- Holds two nylon cloths as a sieving basket in a 50 mL tube's mouth; carried by a finger grip.
- Datum: basket axis, floor cloth's underside; grip at 0°.
- Floor cloth: 24.6 mm disc, 0.1 mm thick; four corners at 45° to the grip reach 12.8 mm radius, flanks 16° off tangent.
- Wall cloth: sleeve, 24.1 mm inside, 0.1 mm thick, from 0.1 to 10.9 mm high. A 1.5 mm lap centred at 180° runs out straight to 12.5 mm radius.
- No gaps round cloth edges; both surfaces mostly open.
- Tube: bore 27 to 28 mm, outside 29.3 mm. Enter freely, 15 mm deep at most; let air out.
- Grip: 8 mm or more past the tube.
- Floor cloth sags 1.64 mm; keep it off a bench.
- 10 N on floor or grip.
- Gamma rays, buffers, ethanol.
- Two side actions per mould, no adhesive.
- 2,000,000 a year.

Without adhesive, the surest way to close every cloth edge is to injection-mould the frame round both pieces, so that the melt locks in the weave. Medical polypropylene of a gamma-stable grade suits the ethanol and the price of a disposable.

The basket is 25.7 mm outside, which leaves 0.65 mm a side in the tightest tube; the pad opposite the grip stands 0.5 mm proud, so the play across it is 0.8 mm in all. Four ribs, 2.9 mm wide and at 90°, let two slides form all the windows; one rib buries the lap. A ledge covers the sleeve's lower edge, and a 0.2 mm bead inside the collar covers the upper one.

The foot reaches 1.7 mm below the floor cloth, just more than its sag. Under the flange, four half-round stand-offs keep 0.5 mm open for air.

The flange is a teardrop, so only the grip reaches far out, 9.9 mm past the tube. It is 1.7 mm thick at the collar, where 10 N at the tip gives a mean of about 10 MPa.

The part in CadQuery (millimetres):

```python
"""Frame. Z runs up from the underside of the foot, 1.7 mm below the brief's datum."""

import cadquery as cq
from math import cos, degrees, hypot, radians, sin, sqrt, tan

HEIGHT = 14.6
DRAFT = 1  # degrees
CORE_DRAFT = 0.5  # degrees, of the bore and the inner ribs
EDGE_R = 0.3
SHRINKAGE = 0.016  # of the polypropylene
FLANGE_T = 1.7
FLANGE_W = 31.5
BACK = 16.4
FLANK_R = 29
TIP_R = 7
ROOT_R = 0.4  # blends under the flange and inside the foot
TUBE_D = 29.3  # 50 mL conical tube
VENT_GAP = 0.5
BASKET_D = 25.7
MOUTH_D = 24.4
MOUTH_R = 0.5
BORE_D = 23.8  # at the lintels
BEAD_T = 0.2  # the collar closes over the sleeve's top edge with a bead that strips off the core
BEAD_RAMP = 45  # degrees
FLOOR_D = 21
LEDGE_T = 0.6  # over the disc, and as much under it
FOOT_BORE_D = 23
FOOT_R = 1  # leads into the tube
SILL_Z = 2.9
LINTEL_Z = 11.5
SILL_FALL = 0.2  # the sills shed liquid and free the slides; the lintels slope alike
RIBS = 4
RIB_W = 2.9
INNER_RIB_W = 2.5
INNER_RIB_T = 0.85
INNER_RIB_TOP = 13.6
INNER_RIB_SLOPE = 25  # degrees
SPLAY_T = 0.3  # below the collar, an inner rib's root splays out to the outer rib's width
SPLAY = 35  # degrees
PAD_T = 0.5
PAD_H = 3.2
PAD_W = 1.5
MESH_T = 0.1
SLEEVE_H = 10.8  # it stands on the disc, and runs 1.1 into ring and collar
LAP = 1.5  # of the sleeve's ultrasonic seam
ROLL = 353  # degrees; from there the band climbs on to its own start
DISC_D = 24.6
DISC_Z = 1.7  # so high that the slack floor stays off a bench
EARS = 4  # blunt corners that centre the disc in the cavity of the mould
EAR_ANGLE = 16  # degrees from a corner to where its flanks meet the round edge
SLEEVE_Z = DISC_Z + MESH_T
RING_Z = SILL_Z - SILL_FALL
FLANGE_Z = HEIGHT - FLANGE_T
SILL_BORE_D = BORE_D - 2 * (LINTEL_Z - SILL_Z) * tan(radians(CORE_DRAFT))
SLEEVE_D = round((SILL_BORE_D + BORE_D) / 2 / (1 - SHRINKAGE), 1)  # it seats halfway up the draft of the mould's core
FLAP = SLEEVE_D / 2 * tan(radians(360 - ROLL)) + LAP
FLANK_Y = FLANGE_W / 2 - FLANK_R
TIP_X = sqrt((FLANK_R - TIP_R) ** 2 - FLANK_Y**2)
LENGTH = BACK + TIP_X + TIP_R
SLEEVE_TURN = 180 - degrees(LAP / SLEEVE_D)  # the lap lies in the rib with the pad


def disc_corners():
    """A polygon round the disc, as (x, y, radius): corners that are rounded to its edge, and between them the ears."""
    corners = []
    for start in range(0, 360, 360 // EARS):
        for turn, half_angle, radius in ((0, 180 / EARS - EAR_ANGLE, DISC_D / 2), (180 / EARS, EAR_ANGLE, 0)):
            reach, angle = DISC_D / 2 / cos(radians(half_angle)), radians(start + turn)
            corners.append((reach * cos(angle), reach * sin(angle), radius))
    return corners


def rounded_polygon(points, blends):
    """A polygon with some of its corners rounded; blends holds (corner, radius) pairs."""
    sketch = cq.Sketch().polygon([*points, points[0]])
    for corner, radius in blends:
        sketch = sketch.reset().vertices(cq.selectors.NearestToPointSelector((*corner, 0))).fillet(radius)
    return sketch.reset()


def make_floor_mesh():
    corners = disc_corners()
    outline = rounded_polygon(
        [(x, y) for x, y, _ in corners],
        [((x, y), radius) for x, y, radius in corners if radius],
    )
    return cq.Workplane("XY").placeSketch(outline).extrude(MESH_T)


def make_side_mesh():
    # A band rolled into a sleeve; its lapping end is drawn straight, where the welding horn lays it flat
    band = (
        cq.Workplane("XZ")
        .moveTo(SLEEVE_D / 2, 0)
        .rect(MESH_T, SLEEVE_H, centered=False)
        .revolve(ROLL, (0, 0, 0), (0, 1, 0))
    )
    flap = (
        cq.Workplane("XY")
        .box(MESH_T, FLAP, SLEEVE_H, centered=False)
        .translate((SLEEVE_D / 2, 0, 0))
        .rotate((0, 0, 0), (0, 0, 1), ROLL)
    )
    return band.union(flap)


def windows():
    """A groove through the wall of the basket, less the outer ribs."""
    outer, bore = BASKET_D / 2, BORE_D / 2
    groove = (
        cq.Workplane("XZ")
        .polyline([(SILL_BORE_D / 2, SILL_Z), (outer, RING_Z), (outer, LINTEL_Z + SILL_FALL), (bore, LINTEL_Z)])
        .close()
        .revolve(360, (0, 0, 0), (0, 1, 0))
    )
    ribs = (
        cq.Sketch()
        .parray(bore, 0, 360, RIBS)
        .trapezoid(RIB_W, BASKET_D - FOOT_BORE_D, 90 - DRAFT, angle=-90)
        .reset()
    )
    return groove.cut(cq.Workplane("XY").placeSketch(ribs).extrude(HEIGHT))


def inner_rib():
    """Backs the sleeve, from the ledge to a rounded slope just under the mouth."""
    above = (
        cq.Workplane("XY", origin=(BORE_D / 2, 0, INNER_RIB_TOP))
        .transformed(rotate=(0, -INNER_RIB_SLOPE, 0))
        .rect(HEIGHT, HEIGHT)
        .extrude(HEIGHT)
    )
    rib = (
        cq.Workplane("XY", origin=(BORE_D / 2, 0, SLEEVE_Z))
        .rect(2 * INNER_RIB_T, INNER_RIB_W)
        .extrude(HEIGHT, taper=CORE_DRAFT)
        .cut(above)
        .edges(cq.selectors.BoxSelector((0, -INNER_RIB_W, SILL_Z), (MOUTH_D / 2, INNER_RIB_W, HEIGHT)))
        .fillet(EDGE_R)
    )
    root_w = INNER_RIB_W + 4 * SPLAY_T / tan(radians(SPLAY))
    root = (
        cq.Workplane("XY", origin=(BORE_D / 2, 0, SLEEVE_Z))
        .polyline([
            (-SPLAY_T, -INNER_RIB_W / 2), (SPLAY_T, -root_w / 2),
            (SPLAY_T, root_w / 2), (-SPLAY_T, INNER_RIB_W / 2),
        ])
        .close()
        .extrude(SLEEVE_H, taper=CORE_DRAFT)
    )
    return rib.union(root)


def standoff():
    """A half-round ridge along the underside of the flange, from the collar out to the tube's edge."""
    reach = (TUBE_D - BASKET_D) / 2
    bend = VENT_GAP * sqrt(0.5)
    return (
        cq.Workplane("XZ")
        .moveTo(-VENT_GAP, 0)
        .threePointArc((-bend, -bend), (0, -VENT_GAP))
        .lineTo(reach, -VENT_GAP)
        .threePointArc((reach + bend, -bend), (reach + VENT_GAP, 0))
        .close()
        .revolve(360, (0, 0, 0), (1, 0, 0))
        .rotate((0, 0, 0), (0, 1, 0), -DRAFT)
        .translate((BASKET_D / 2, 0, FLANGE_Z))
    )


def moulding():
    """The frame as the steel shapes it, with no room left for the cloth."""
    outer, mouth, bore, floor, foot = (d / 2 for d in (BASKET_D, MOUTH_D, BORE_D, FLOOR_D, FOOT_BORE_D))
    lean = tan(radians(DRAFT))
    heel, ledge, bead, soffit = outer - RING_Z * lean, floor + LEDGE_T * lean, bore - BEAD_T, DISC_Z - LEDGE_T

    # Basket and flange plate: up the outside, down the bore, and back under the ledge
    profile = rounded_polygon(
        [
            (foot + soffit * lean, 0), (heel, 0), (outer, RING_Z), (outer, FLANGE_Z),
            (LENGTH, FLANGE_Z + (LENGTH - outer) * lean), (LENGTH, HEIGHT), (mouth, HEIGHT),
            (bead, SLEEVE_Z + SLEEVE_H), (bead, LINTEL_Z + BEAD_T / tan(radians(BEAD_RAMP))), (bore, LINTEL_Z),
            (SILL_BORE_D / 2, SILL_Z), (ledge, SLEEVE_Z + LEDGE_T), (floor, SLEEVE_Z),
            (floor, DISC_Z), (ledge, soffit), (foot, soffit),
        ],
        [((heel, 0), FOOT_R), ((outer, FLANGE_Z), ROOT_R), ((mouth, HEIGHT), MOUTH_R), ((foot, soffit), ROOT_R)],
    )
    frame = cq.Workplane("XZ").placeSketch(profile).revolve(360, (0, 0, 0), (0, 1, 0))

    # Teardrop outline, with the edges of its two large faces softened
    tangent = cq.Vector(TIP_X, 0) + cq.Vector(TIP_X, -FLANK_Y).normalized() * TIP_R
    teardrop = (
        cq.Workplane("XY")
        .moveTo(0, FLANGE_W / 2)
        .ellipseArc(BACK, FLANGE_W / 2, 90, 270)
        .tangentArcPoint((tangent.x, -tangent.y), relative=False)
        .threePointArc((TIP_X + TIP_R, 0), (tangent.x, tangent.y))
        .tangentArcPoint((0, FLANGE_W / 2), relative=False)
        .close()
        .extrude(HEIGHT)
    )
    frame = (
        frame.intersect(teardrop)
        .edges("not |Z")
        .filter(lambda e: min(hypot(p.x, p.y) for p in (e.startPoint(), e.endPoint())) > TUBE_D / 2)
        .fillet(EDGE_R)
    )

    # Ribs, stand-offs and windows
    for feature in (inner_rib(), standoff()):
        for turn in range(0, 360, 360 // RIBS):
            frame = frame.union(feature.rotate((0, 0, 0), (0, 0, 1), turn))
    frame = frame.cut(windows())

    # Pad
    pad = (
        cq.Workplane("XY", origin=(-outer, 0, SILL_Z))
        .box(2 * PAD_T, PAD_W, PAD_H, centered=(True, True, False))
        .faces("<X")
        .edges()
        .fillet(EDGE_R)
    )
    return frame.union(pad)


# Room for the cloth: the melt runs through its weave and locks it; drawn as plain slots
sleeve = make_side_mesh().rotate((0, 0, 0), (0, 0, 1), SLEEVE_TURN).translate((0, 0, SLEEVE_Z))
disc = make_floor_mesh().translate((0, 0, DISC_Z))

result = moulding().cut(sleeve).cut(disc)
```
